A patient lift's pivot head is held back to a crossbar by one straight member. Design that member.

Origin: the flat rear face of a steel channel on the crossbar, at right angles to the member's axis. The flat is 22.4 mm high, between bends of 6 mm outside radius. The far end meets the flat face of a square collar, 32 mm wide over corners of 3 mm radius; its face crosses the axis 156.7 mm from the origin and is inclined 78° to it. Both ends are welded, and the whole head is then coated.

With a user on the seat, the member is pulled with up to 2,100 N. The pivot lies 46 mm beyond the point where the axes cross, so the head also tries to bend it, with up to 94 N m in the vertical plane. Used indoors; one per machine, 300 a year.

Pull alone would need hardly any steel; the 94 N m of bending sets the section. A 28 × 2 mm round tube has 163 mm² and a section modulus of 992 mm³. That gives 13 MPa from the pull and 95 MPa from bending if the tie takes all of it, 108 MPa together. S235 is enough, and it welds without preheating.

At 28 mm the tube also stays within the 32 mm collar, with 2 mm left each side for the weld. Those 2 mm lie on the rounded corners: the flat is 26 mm wide, so the tube overhangs it by 1 mm each side, with a gap of 0.2 mm that the weld fills.

It is only sawn: square at the channel end, and at the other with a 12° bevel, which lies flat on the collar's inclined face. The axis is 156.7 mm long between the two cuts. With both ends flat there is no coping, and the saw stop alone holds the length. At the channel the tube reaches 2.8 mm past the flat at top and bottom, where the gap grows to 0.7 mm. The weld must fill it, with its leg made larger by as much.

The part in FreeCAD (millimetres):

```python
"""Saddle tie."""

import math
import FreeCAD as App
import Part
from FreeCAD import Vector

TUBE, WALL = 28, 2
SLEEVE = 32
CROSSBAR_Z = (405, 675)
SEAT_ANGLE = 30
SEAT_T = 3
STRUT_ANGLE = 48


def cos(degrees):
    return math.cos(math.radians(degrees))


def sin(degrees):
    return math.sin(math.radians(degrees))


R = TUBE / 2
SEAT_BACK = R + SEAT_T
SEAT_WAYS = (Vector(0, cos(SEAT_ANGLE), sin(SEAT_ANGLE)), Vector(0, cos(SEAT_ANGLE), -sin(SEAT_ANGLE)))
STRUT_START = Vector(0, 0, CROSSBAR_Z[0]) + SEAT_WAYS[0] * SEAT_BACK
TIE_REACH = ((CROSSBAR_Z[1] - STRUT_START.z) * cos(STRUT_ANGLE) + STRUT_START.y * sin(STRUT_ANGLE)) / sin(STRUT_ANGLE + SEAT_ANGLE)
TIE_LENGTH = TIE_REACH - SEAT_BACK - SLEEVE / 2 / sin(STRUT_ANGLE + SEAT_ANGLE)


def straight_tube(length, d=TUBE, wall=WALL):
    return Part.makeCylinder(d / 2, length).cut(Part.makeCylinder(d / 2 - wall, length))


tie = straight_tube(TIE_LENGTH + R)
waste = Part.makeBox(4 * TUBE, 4 * TUBE, 2 * TUBE, Vector(-2 * TUBE, -2 * TUBE, TIE_LENGTH))
waste.rotate(Vector(0, 0, TIE_LENGTH), Vector(1, 0, 0), STRUT_ANGLE + SEAT_ANGLE - 90)
tie = tie.cut(waste)

result = tie
Part.show(result)
```
